Each track drive of a toy robot starts with this gear, on the plain 2 mm shaft of a 3 V motor that runs free at 12,000 rpm and stalls at 3.5 N mm. Measured from the motor's front face, the bearing boss ends at 1.6 mm and the shaft at 9 mm; a 28-tooth crown gear of module 0.5 crosses the shaft with its teeth between 5.9 and 7.1 mm and its pitch plane 2.6 mm from the shaft's axis, and the pair must reduce 2.8 to 1. It runs greased in a closed box, two to a robot, 100,000 a year.

A reduction of 2.8 from 28 teeth means ten teeth. At stall they carry only 3.5 / 2.5 = 1.4 N, so moulded acetal is enough, and it runs quietly against a plastic crown gear.

The teeth are shifted outward by a quarter of the module. That strengthens their roots and leaves 1 mm of wall round the bore. They are 4.5 mm long, well past the crown's 1.2 mm ring on both sides, so the motor's position along its axis is not critical.

The shaft has no flat, so grip comes from a press fit: the bore is 0.04 mm under the shaft. A plain 5.4 mm collar behind the teeth lengthens the fit to 7 mm. With the gear flush with the shaft's end, the collar stays 0.4 mm clear of the motor's boss.

CAD program (build123d, mm):

```python
"""Motor pinion. Height 0 is where the collar meets the teeth, 4.5 mm from the motor's front face; z points away from the motor."""

import math
from build123d import *

DRAFT = 1
LEAD_IN = 0.3
MODULE, SHIFT, BACKLASH = 0.5, 0.25, 0.1
MOTOR_TEETH = 10
MOTOR_PINION_LONG = 4.5
SHAFT = 2


def polar(centre, radius, angle):
    return centre[0] + radius * math.cos(math.radians(angle)), centre[1] + radius * math.sin(math.radians(angle))


def disc(d, *centres):
    with BuildSketch() as sketch:
        with Locations(*(centres or [(0, 0)])):
            Circle(d / 2)
    return sketch.sketch


def outline(*points, r=0):
    turns_left = sum(a[0] * b[1] - b[0] * a[1] for a, b in zip(points, points[1:] + points[:1])) > 0
    with BuildSketch() as sketch:
        Polygon(*(points if turns_left else points[::-1]), align=None)
        if r:
            fillet(sketch.vertices(), r)
    return sketch.sketch


def prism(sketch, start, end, draft=DRAFT, level=None):
    """The sketch drawn out from height start to end. It has its own size at level, and narrows toward end by the draft."""
    neutral = Plane((0, 0, start if level is None else level), z_dir=(0, 0, end - start))
    solids = [Solid.extrude(Pos(0, 0, start) * face, (0, 0, end - start)) for face in sketch.faces()]
    if draft:
        solids = [s.draft([f for f in s.faces() if abs(f.normal_at().Z) < 0.5], neutral, draft) for s in solids]
    return Part(solids)


def pad(*how, **more):
    add(prism(*how, **more))


def turned(*profile, at=(0, 0)):
    """A round body from its (radius, height) profile."""
    return Pos(*at) * Solid.revolve(Plane.XZ.location * outline(*profile).face(), 360, Axis.Z)


def bore(d, mouth, end, *centres):
    """Round holes with a lead-in at their mouths."""
    tip = math.copysign(LEAD_IN, end - mouth)
    add([turned((0, mouth), (d / 2 + LEAD_IN, mouth), (d / 2, mouth + tip), (d / 2, end), (0, end), at=c) for c in centres or [(0, 0)]], mode=Mode.SUBTRACT)


def spur(teeth, shift=0, backlash=BACKLASH):
    """Involute teeth at 20 degrees, the first on the x axis."""
    pitch, pressure = MODULE * teeth / 2, math.radians(20)
    base, tip, root = pitch * math.cos(pressure), pitch + MODULE * (1 + shift), pitch - MODULE * (1.25 - shift)
    thick = MODULE * (math.pi / 2 + 2 * shift * math.tan(pressure)) - backlash / 2

    def half(r):
        angle = math.acos(min(base / r, 1))
        return math.degrees(thick / (2 * pitch) + math.tan(pressure) - pressure - math.tan(angle) + angle)

    low = max(base, root)
    radii = (low, (2 * low + tip) / 3, tip)
    edges = []
    for k in range(teeth):
        a, b = 360 * k / teeth, 360 * (k + 1) / teeth
        up, down = ([polar((0, 0), r, a + s * half(r)) for r in radii] for s in (-1, 1))
        gap = [down[0], *([polar((0, 0), root, a + half(low)), polar((0, 0), root, b - half(low))] if root < base else []), polar((0, 0), low, b - half(low))]
        edges += [Edge.make_three_point_arc(*up), Edge.make_line(up[2], down[2]), Edge.make_three_point_arc(*down[::-1])]
        edges += [Edge.make_line(p, q) for p, q in zip(gap, gap[1:])]
    return Sketch([Face(Wire(edges))])


with BuildPart() as gear:
    pad(spur(MOTOR_TEETH, SHIFT, 0.2), 0, MOTOR_PINION_LONG, 0)
    pad(disc(5.4), 0, -2.5, 0)
    bore(SHAFT - 0.04, -2.5, MOTOR_PINION_LONG)

result = gear.part
```
